Please design the cooling fan at the front of a display engine. It should look right and push a little air, but it has no cooling to do. It turns at 45 rpm at most, in the open, where fingers reach it. A slipping belt limits the force at a blade tip to 2 N.

Datum: on the axis, x forward, x = 0 at 6.4 in front of the driving pulley's face. The pulley's sleeve carries the fan. It is 12.6 across with two flats 11.2 apart, from x = 5.5 to 11.5, and is meant for a press fit by hand. A fixed axle tip of 6 passes through it to x = 13.6. There a screw holds an 8 mm washer, which must keep the fan on. The lower pulley's front is at x = −4. Stay within 140 across and behind x = 25.

30,000 a year.

A straight-pull mould is the cheapest tool for this shape, and it allows it only if no blade hides another along the axis. Eight blades on a 41 mm hub, 111 across, leave a gap of about 3.5 even at the hub. The blades twist from about 34 degrees at the root to 26 at the tip.

The material is black ABS. Blades thin from 3.2 to 1.8, measured along the axis. A finger's 2 N at the tip, 35 from the hub, bends the root with 70 N mm, or about 4 MPa. The tip corners have a radius of 4.

The hub grips the sleeve over about 4 with 0.08 of interference, and the two flats carry the torque. In front, a shoulder 1.8 thick with a 6.5 hole clears the axle tip. The 8 mm washer covers that hole with 0.3 of end play, so the fan can't come off if the press fit loosens. An 11 mm eye in the hub's face lets in washer and screwdriver.

The model, in FreeCAD:

```python
"""Fan. Its axis is z here: the brief's x is this program's z, from the same zero and forward too."""

import math

import FreeCAD as App
import Part
from FreeCAD import Vector

WALL = 2
TIGHT = 0.08
FAN_D = 111
FAN_HUB = 41
FAN_EYE = 11
FAN_X = 152
FAN_H = 18
BLADES = 8
BLADE_ROWS = [(FAN_HUB / 2 - 3, 6.8, 4.6, 3.2), (FAN_D / 2 + 1, 14.2, 7, 1.8)]  # radius, half the width seen from the front, half the depth, thickness; fan_blade then trims 1 off each side of the width
BLADE_Z = 8.5
STUB_TIP = 6
SLEEVE = 12.6
SLEEVE_FLATS = 11.2
SLEEVE_X = 163.5


def boss(d, z0, z1, taper):
    """A round boss from z0 to z1, narrowing toward z1."""
    height = abs(z1 - z0)
    end = d / 2 - height * math.tan(math.radians(taper))
    return Part.makeCone(d / 2, end, height, Vector(0, 0, z0), Vector(0, 0, 1 if z1 > z0 else -1))


def polygon(points):
    return Part.makePolygon([*points, points[0]])


def turned(shape, angle):
    return shape.rotated(Vector(0, 0, 0), Vector(0, 0, 1), angle)


def blade_sweep(low, high):
    """The twisted solid along +x between two heights over a blade's rear face, in blade thicknesses."""
    sections = [
        polygon(
            [
                Vector(r, way * half, BLADE_Z - way * deep + up * thick)
                for way, up in ((1, low), (1, high), (-1, high), (-1, low))
            ]
        )
        for r, half, deep, thick in BLADE_ROWS
    ]
    return Part.makeLoft(sections, True, True)


def blade_plan(inset, z=0):
    (root, narrow, *_), (tip, wide, *_) = BLADE_ROWS
    return [Vector(x, way * (half - inset), z) for x, half, way in ((root, narrow, -1), (tip, wide, -1), (tip, wide, 1), (root, narrow, 1))]


def fan_blade():
    disc = turned(Part.makeCylinder(FAN_D / 2, FAN_H), 180)
    plan = Part.Face(polygon(blade_plan(1))).extrude(Vector(0, 0, FAN_H)).common(disc)
    corners = [e for e in plan.Edges if e.BoundBox.XMin > FAN_HUB and e.BoundBox.ZLength > FAN_H / 2]
    return plan.makeFillet(4, corners).common(blade_sweep(0, 1))


def behind_blade():
    (root, narrow, *_), (tip, wide, *_) = BLADE_ROWS
    draft = FAN_H * math.tan(math.radians(2)) * math.hypot(1, (wide - narrow) / (tip - root))
    low, high = blade_plan(0.3), blade_plan(0.3 + draft, FAN_H)
    sides = [(low[i - 1], low[i], high[i], high[i - 1]) for i in range(4)]
    faces = [Part.Face(polygon(points)) for points in (low[::-1], high, *sides)]
    return Part.Solid(Part.Shell(faces)).common(blade_sweep(-10, 0.5))


seat, blade = SLEEVE_X - FAN_X, fan_blade()
root = behind_blade().common(boss(FAN_HUB + 1.3, FAN_H, 0, taper=1))  # behind a blade the hub's draft runs the other way
web, recess, lean = FAN_H - 3.2, FAN_H - 1.4, 1.2

# ring of windows, parted by spokes that widen with depth
windows = boss(2 * 12.2, FAN_H, web, taper=3).cut(boss(2 * 8.6, FAN_H, web, taper=-3))
top = 1.8 / 2
bottom = top + (FAN_H - web) * math.tan(math.radians(3))
spoke = Part.Face(
    polygon([Vector(-FAN_HUB / 2, y, z) for y, z in ((-bottom, web), (bottom, web), (top, FAN_H), (-top, FAN_H))])
).extrude(Vector(FAN_HUB, 0, 0))
for i in range(BLADES // 2):
    windows = windows.cut(turned(spoke, i * 360 / BLADES))

flats = SLEEVE_FLATS - TIGHT
sleeve_hole = turned(Part.makeCylinder((SLEEVE - TIGHT) / 2, seat), 90).common(
    Part.makeBox(2 * SLEEVE, flats, seat, Vector(-SLEEVE, -flats / 2, 0))
)

fan = boss(FAN_HUB + 0.2, 0, FAN_H, taper=lean)
for i in range(BLADES):
    angle = i * 360 / BLADES
    fan = fan.fuse(turned(blade, angle)).fuse(turned(root, angle))

fan = (
    fan.cut(boss(FAN_HUB - 2 * WALL, 0, web, taper=lean))
    .cut(boss(FAN_HUB - 3.8, FAN_H, recess, taper=5))
    .fuse(boss(29, recess, FAN_H, taper=5))
    .cut(windows)
    .fuse(boss(SLEEVE + 3.6, web, seat - 4.5, taper=lean))
    .cut(boss(FAN_EYE, FAN_H, seat + 1.8, taper=lean))
    .cut(sleeve_hole)
    .cut(boss(STUB_TIP + 0.8, FAN_H, seat, taper=lean))
    .removeSplitter()
)

result = fan
Part.show(result)
```
